- Presses a loose steel plate onto a power cable, and lifts the plate again when undone.
- Thread: M10 × 1.5 in a steel roof 10 mm thick.
- Plate: 2 mm thick, hole 4.6 mm, countersunk at 90° to 6.4 mm on the cable side. It travels 10 mm down from the roof's underside. It can't turn, so the screw must turn in it, with nothing standing out toward the cable.
- Tightening: 12 N m with a 4 mm hexagon key or a flat blade, through a 9.3 mm hole in the cover above. The screw must not come out through that hole.
- Clamping force: about 6,000 N.
- Dry cabinet, retightened now and then.
- 600,000 a year.

At 600,000 a year a headed and rolled screw is the natural choice. Low-carbon C10C flows well in the header, and the thread is then case-hardened and zinc coated.

The screw has no wider head. It is 10 mm across all the way up, too wide to leave through the 9.3 mm hole. Its threaded length is 23.5 mm: 10 for the roof, 10 for the travel and 3.5 to spare, so all 10 mm of thread stay engaged in every position.

The top has a 4 mm hexagon socket 8 mm deep, crossed by a slot 1.2 mm wide and 1.6 mm deep for a blade.

At the lower end a 4.4 mm pip passes through the plate and is peened into the countersink, 0.1 mm short of the plate's face. It is left soft for that. The pip only lifts the plate: the clamping force goes through the shoulder round it, at 6,000 / 62 = 97 MPa.

The part in CadQuery (millimetres):

```python
"""Terminal screw. Its pip is peened over in the pressure plate, which stays free to turn on it."""

import math

import cadquery as cq

DECK = 83
CAGE_FLOOR = 4
CAGE_WINDOW = (12.8, 15)
CAGE_SINK = 2
CAGE_Z = DECK - CAGE_SINK
BAR_Z = CAGE_Z + CAGE_FLOOR
TERMINAL_D = 10
TERMINAL_TOP = 123.5
HEX = (4, 8)
DRIVER_SLOT = (1.2, 1.6)
SADDLE, SADDLE_HOLE, SADDLE_SINK, PIP_STOCK = (12.2, 11, 2), 4.6, 6.4, 0.33
SADDLE_Z = BAR_Z + CAGE_WINDOW[1]
TERMINAL_L = TERMINAL_TOP - SADDLE_Z
peened = True

r, pip, head, end = TERMINAL_D / 2, SADDLE_HOLE / 2 - 0.1, SADDLE_SINK / 2 - 0.2, 0.1 - TERMINAL_L - SADDLE[2]
tail = [(0, end), (head, end), (pip, end + head - pip)] if peened else [(0, end - PIP_STOCK), (pip, end - PIP_STOCK)]

screw = (
    cq.Workplane("XZ")
    .polyline([*tail, (pip, -TERMINAL_L), (r, -TERMINAL_L), (r, 0), (0, 0)])
    .close()
    .revolve(360, (0, 0), (0, 1))
    .cut(cq.Workplane("XY").polygon(6, HEX[0] / math.cos(math.pi / 6)).extrude(-HEX[1]))
    .cut(cq.Workplane("XY").box(2 * TERMINAL_D, DRIVER_SLOT[0], 2 * DRIVER_SLOT[1]))
)

result = screw
```
